Close the front of a 40 mm air cylinder, hold its rod bush and cushion the stop. Zero is the joint with the body, on the bore's axis; −y is the port side.

- Body: 120 × 54 mm, mounted by its underside or +y side. M5 threads at (±53, −20.5), (53, 20.5), (−38, 20.5); 4 mm dowel at (−28, −20.5); M6 thread at (36, 20), kept reachable.
- Guide rods: 20 mm, y = ±44, passing freely.
- Bush: head 24 × 7 mm, nose 17 mm, from 13.5 mm outside to 11.5 mm inside. It guides the 12 mm piston rod, and its outer end holds the 20 mm rod seal.
- At the stop the piston's 36 mm buffer lands 16 mm inside; its 20 mm sleeve reaches 5.7 mm outside. Sleeve seal 20 × 28 × 7.
- Throttle needle M7 × 0.75, set from above. A stop ring, 8 mm wide and 3 mm thick, is pressed in over it, so that it can't be screwed out under pressure.
- 5 mm balls, pressed in at y = ±30, shut the cross galleries off from the guide rods' openings.
- Switches slide into the body's top through the middle 24 mm, 5.2 mm deep.
- G1/8 ports, side and top.
- The yoke stops 16.5 mm outside.

Proof 15 bar, cushion peaks 25; 1,000 a year.

A 15 mm plate leaves 1.5 mm to the yoke. It is milled from 6061-T6, with the spigot and pocket turned true to each other. At 119 × 53 mm it lies flush on the two port faces and 1 mm short of the two mounting faces, so it never lifts the body off the machine.

The 16 mm spigot carries an O-ring and the cushion seal. Behind the seal a 25 mm pocket surrounds the bush's nose. The sleeve slides into this ring-shaped space, so bush and cushion share one length. A 1.5 mm lip stops the bush from being pushed out.

The side port's 4.2 mm gallery passes 2.1 mm above the guide rod's opening, meets the top port and drops to the pocket. Trapped air takes another way: a 2.5 mm vent in the spigot's face, past the needle, into a gallery from the far side. A 25 mm wide notch, 5.5 mm deep, lets the switches in.

CAD program (FreeCAD, mm):

```python
"""Front cap."""

import math
import FreeCAD as App
import Part
from FreeCAD import Vector

BORE = 40
LEAD_IN = 0.5  # chamfer of seats and threads
EDGE_BREAK = 0.3  # chamfer of small edges and mouths
CORNER = 1.5  # chamfer of the long edges
DRILL_POINT, LEAD_POINT = 140, 118  # drill points; the steeper one leads a ball or seal into a smaller bore
M7_FINE = (7, 0.75, 6.25)
G18 = (9.728, 0.907, 8.8)  # ISO 228 G1/8
RUN_OUT = 2  # pitches of drilled hole under a thread
GROOVE_W = 2
GROOVE_DEPTH = 1.2
BODY_W = 120
BODY_H = 54
GUIDE_PITCH = 88
CAP_T, CAP_W, CAP_H = 15, 119, 53  # flush with the body on the two port faces, and clear of its two mounting faces
SWITCH_NOTCH_W, SWITCH_NOTCH_DEPTH, NOTCH_EDGE = 25, 5.5, 0.5  # the switch notch is a little deeper than the slots
END_NOTCH_Y, END_NOTCH_Z, END_NOTCH_W = 36, 20, 10
SCREW_Y, SCREW_Z, SCREW_INNER_Y = 53, 20.5, -38
SCREW_HOLE_D = 5.5
SCREW_CBORE_D = 9.5
SCREW_SEAT, CORNER_SEAT_R = 5.5, 5
DOWEL_HOLE = 5
DOWEL_Y = -28
DOWEL_SLIP_D = 4.05
DOWEL_DRILL_D = 3.9
GUIDE_CLEAR_D = 20.6
FRONT_SPIGOT = 16
SPIGOT_D = 39.9
SPIGOT_GROOVE = 4  # from the joint to the O-ring's middle
POCKET_D, FRONT_POCKET = 25, 22  # depth from the spigot's face
CUSHION_SEAL_D = 28
CUSHION_SEAL_W = 7
POCKET_MOUTH_D, CUSHION_LIP = 27, 1.2  # the seal is pushed straight through a funnel and springs out behind this lip
FUNNEL, FUNNEL_L = 0.5, 0.9  # 30 degree lead-in for a seal or a bush
CAP_LIP, CAP_LIP_D = 1.5, 16  # holds the rod bush, and backs the rod seal's heel against the pressure
PORT_X, PORT_Z, TOP_PORT_Y = 6.5, 14.5, -26.5
PORT_THREAD = 9.5  # to the tap's tip: 7.5 of full thread, where ISO 16030 asks 6
GALLERY_D, DROP_D, DROP_Y, DROP_DEPTH = 4.2, 4.5, -25, 29.5  # cross galleries, and the drop from the top port
GALLERY_X, GALLERY_MOUTH_D = 4.5, 5.5
BALL_D, BALL_SEAT_D, BALL_Y, BALL_CUP_Y = 5, 4.92, 30, 32.6  # the gallery's mouth goes on as a cup that leads the ball in
VENT_D, VENT_Y, VENT_Z = 2.5, 15.7, 5.5
VENT_MOUTH = 1  # this countersink reaches past the buffer's rim, so that the landed buffer can't shut the vent
NEEDLE_X, NEEDLE_Y, NEEDLE_MOUTH_D, NEEDLE_MOUTH_DEPTH = 5, 18, 8, 5
NEEDLE_THREAD_DEPTH, NEEDLE_BORE_D, SEAT_D, SEAT_Z = 14.5, 5.5, 2.5, 4  # the tap goes four pitches past the shut needle's thread
ROD_BUSH_HEAD_D = 24
GUIDE_YZ = [(side * GUIDE_PITCH / 2, 0) for side in (-1, 1)]
LOWER_SCREW_YZ = [(-SCREW_Y, -SCREW_Z), (SCREW_Y, -SCREW_Z)]
UPPER_SCREW_YZ = [(SCREW_Y, SCREW_Z), (SCREW_INNER_Y, SCREW_Z)]
SCREW_YZ = LOWER_SCREW_YZ + UPPER_SCREW_YZ
DOWEL_YZ = (DOWEL_Y, -SCREW_Z)  # alike at both ends: it meets solid metal on a cap that is swapped or upside down
CAP_TOP, CAP_NEAR = BODY_H / 2, -BODY_W / 2
CAP_FAR, CAP_MIDDLE = CAP_NEAR + CAP_W, (CAP_NEAR + CAP_W / 2, CAP_TOP - CAP_H / 2)
NOTCH_FLOOR = CAP_TOP - SWITCH_NOTCH_DEPTH
BALL_STOP_Y = BALL_Y - math.sqrt(BALL_D**2 - GALLERY_D**2) / 2
NEAR = Vector(0, -1, 0)
FAR = Vector(0, 1, 0)
UP = Vector(0, 0, 1)


def facing(way, *points):
    """Places that point that way: out of a face, or along a part."""
    return [(Vector(*point), way) for point in points]


def on_end(x, way, spots):
    return facing(way, *[(x, y, z) for y, z in spots])


def drill_depth(thread, depth):
    return depth + RUN_OUT * thread[1]


def hole(shape, places, d, depth, mouth=0, point=0):
    """Plain holes, with a 45 degree mouth and a drill's point of that angle if wanted."""
    for start, way in places:
        shape = shape.cut(Part.makeCylinder(d / 2, depth, start, -way))
        if mouth:
            shape = shape.cut(Part.makeCone(d / 2 + mouth, d / 2, mouth, start, -way))
        if point:
            tip = d / 2 / math.tan(math.radians(point / 2))
            shape = shape.cut(Part.makeCone(d / 2, 0, tip, start - way * depth, -way))
    return shape


def tapped_hole(shape, places, thread, depth, mouth=EDGE_BREAK, point=DRILL_POINT):
    shape = hole(shape, places, thread[0], depth, mouth)
    return hole(shape, places, thread[2], drill_depth(thread, depth), point=point)


def half_section(points):
    """A closed half section (radius, height) to revolve."""
    corners = [Vector(height, 0, radius) for radius, height in points]
    return Part.Face(Part.makePolygon(corners + corners[:1]))


def chamfered_outline(w, h, c):
    """A rectangle with chamfered corners, counter-clockwise from the left end of its top edge."""
    a, b = w / 2, h / 2
    return [(c - a, b), (-a, b - c), (-a, c - b), (c - a, -b), (a - c, -b), (a, c - b), (a, b - c), (a - c, b)]


def spigot_section(length):
    """Outside of a cap's spigot (radius, distance into the body), from the joint to its face."""
    r, root = SPIGOT_D / 2, BORE / 2 - GROOVE_DEPTH
    a, b = SPIGOT_GROOVE - GROOVE_W / 2, SPIGOT_GROOVE + GROOVE_W / 2
    return [(r, 0), (r, a), (root, a), (root, b), (r, b), (r, length - LEAD_IN), (r - LEAD_IN, length)]


def pocket_section(length):
    """Inside of a cap, from the spigot's face: cushion seal groove, cushion pocket and the bush's seat."""
    r, mouth, seal, floor = POCKET_D / 2, POCKET_MOUTH_D / 2, length - CUSHION_LIP, length - FRONT_POCKET
    seat, lip = ROD_BUSH_HEAD_D / 2, CAP_LIP - CAP_T
    return [(mouth + FUNNEL, length), (mouth, length - FUNNEL_L), (mouth, seal), (CUSHION_SEAL_D / 2, seal),
            (CUSHION_SEAL_D / 2, seal - CUSHION_SEAL_W), (r, seal - CUSHION_SEAL_W), (r, floor),
            (seat, floor - FUNNEL_L), (seat, lip), (CAP_LIP_D / 2, lip), (CAP_LIP_D / 2, -CAP_T), (0, -CAP_T)]


out = -1
spigot = FRONT_SPIGOT

outward, inward = Vector(out, 0, 0), Vector(-out, 0, 0)
top, face = CAP_TOP, out * CAP_T

# Outline with the switch notch and the round-bottomed end notch
half_notch = SWITCH_NOTCH_W / 2
end_left, end_right = END_NOTCH_Y - END_NOTCH_W / 2, END_NOTCH_Y + END_NOTCH_W / 2
outline = [
    (end_left, END_NOTCH_Z), (end_left, top - NOTCH_EDGE), (end_left - NOTCH_EDGE, top),
    (half_notch + NOTCH_EDGE, top), (half_notch, top - NOTCH_EDGE), (half_notch, NOTCH_FLOOR),
    (-half_notch, NOTCH_FLOOR), (-half_notch, top - NOTCH_EDGE), (-half_notch - NOTCH_EDGE, top),
    *[(CAP_MIDDLE[0] + y, CAP_MIDDLE[1] + z) for y, z in chamfered_outline(CAP_W, CAP_H, CORNER)],
    (end_right + NOTCH_EDGE, top), (end_right, top - NOTCH_EDGE), (end_right, END_NOTCH_Z),
]
sides = Part.makePolygon([Vector(0, y, z) for y, z in outline])
notch_bottom = Part.Arc(
    Vector(0, end_right, END_NOTCH_Z),
    Vector(0, END_NOTCH_Y, END_NOTCH_Z - END_NOTCH_W / 2),
    Vector(0, end_left, END_NOTCH_Z),
).toShape()
cap = Part.Face(Part.Wire(sides.Edges + [notch_bottom])).extrude(Vector(face, 0, 0))

# Spigot and cushion pocket
origin, axis = Vector(0, 0, 0), Vector(1, 0, 0)
cap = cap.fuse(half_section([(0, 0), *spigot_section(spigot), (0, spigot)]).revolve(origin, axis, 360)).removeSplitter()
cap = cap.cut(half_section([(0, spigot), *pocket_section(spigot)]).revolve(origin, axis, 360))

# Openings for the guide rods, seats of the screws, dowel hole
cap = hole(cap, on_end(0, inward, GUIDE_YZ), GUIDE_CLEAR_D, CAP_T, EDGE_BREAK)
cap = hole(cap, on_end(face, outward, GUIDE_YZ), GUIDE_CLEAR_D, EDGE_BREAK, EDGE_BREAK)
cap = hole(cap, on_end(face, outward, SCREW_YZ), SCREW_HOLE_D, CAP_T)
cap = hole(cap, on_end(face, outward, UPPER_SCREW_YZ), SCREW_CBORE_D, SCREW_SEAT)
for y, z in LOWER_SCREW_YZ:
    middle_y, middle_z = y + math.copysign(CORNER_SEAT_R, y), z - CORNER_SEAT_R
    seat = Part.makeBox(SCREW_SEAT, 4 * CORNER_SEAT_R, 4 * CORNER_SEAT_R,
                        Vector(face, middle_y - 2 * CORNER_SEAT_R, middle_z - 2 * CORNER_SEAT_R))
    seat = seat.makeFillet(CORNER_SEAT_R, [e for e in seat.Edges if e.BoundBox.XLength > SCREW_SEAT / 2])
    cap = cap.cut(seat)
cap = hole(cap, on_end(0, inward, [DOWEL_YZ]), DOWEL_SLIP_D, DOWEL_HOLE, EDGE_BREAK)
cap = hole(cap, on_end(0, inward, [DOWEL_YZ]), DOWEL_DRILL_D, DOWEL_HOLE + 1, point=DRILL_POINT)

# Side port, top port and the galleries that lead from them to the pocket
side_port = facing(NEAR, (out * PORT_X, CAP_NEAR, PORT_Z))
cap = tapped_hole(cap, side_port + facing(UP, (out * PORT_X, TOP_PORT_Y, top)), G18, PORT_THREAD)
cap = hole(cap, facing(UP, (out * PORT_X, DROP_Y, top)), DROP_D, DROP_DEPTH)
cap = hole(cap, side_port, GALLERY_D, DROP_Y - CAP_NEAR)
for way, y in ((NEAR, CAP_NEAR), (FAR, CAP_FAR)):
    gallery = facing(way, (out * GALLERY_X, y, 0))
    cap = hole(cap, gallery, GALLERY_MOUTH_D, abs(y) - BALL_CUP_Y, point=LEAD_POINT)
    cap = hole(cap, gallery, BALL_SEAT_D, abs(y) - BALL_STOP_Y)
    cap = hole(cap, gallery, GALLERY_D, abs(y) - POCKET_D / 2 + 1)

# Cushion throttle: vent from the chamber, needle bore, seat into the far gallery
needle = facing(UP, (out * NEEDLE_X, NEEDLE_Y, top))
cap = hole(cap, needle, NEEDLE_MOUTH_D, NEEDLE_MOUTH_DEPTH, EDGE_BREAK)
cap = tapped_hole(cap, needle, M7_FINE, NEEDLE_THREAD_DEPTH, mouth=0, point=LEAD_POINT)
cap = hole(cap, needle, NEEDLE_BORE_D, top - SEAT_Z)
cap = hole(cap, needle, SEAT_D, top)
cap = hole(cap, on_end(-out * spigot, inward, [(VENT_Y, VENT_Z)]), VENT_D, spigot + NEEDLE_X, VENT_MOUTH, DRILL_POINT)

result = cap.removeSplitter()
Part.show(result)
```
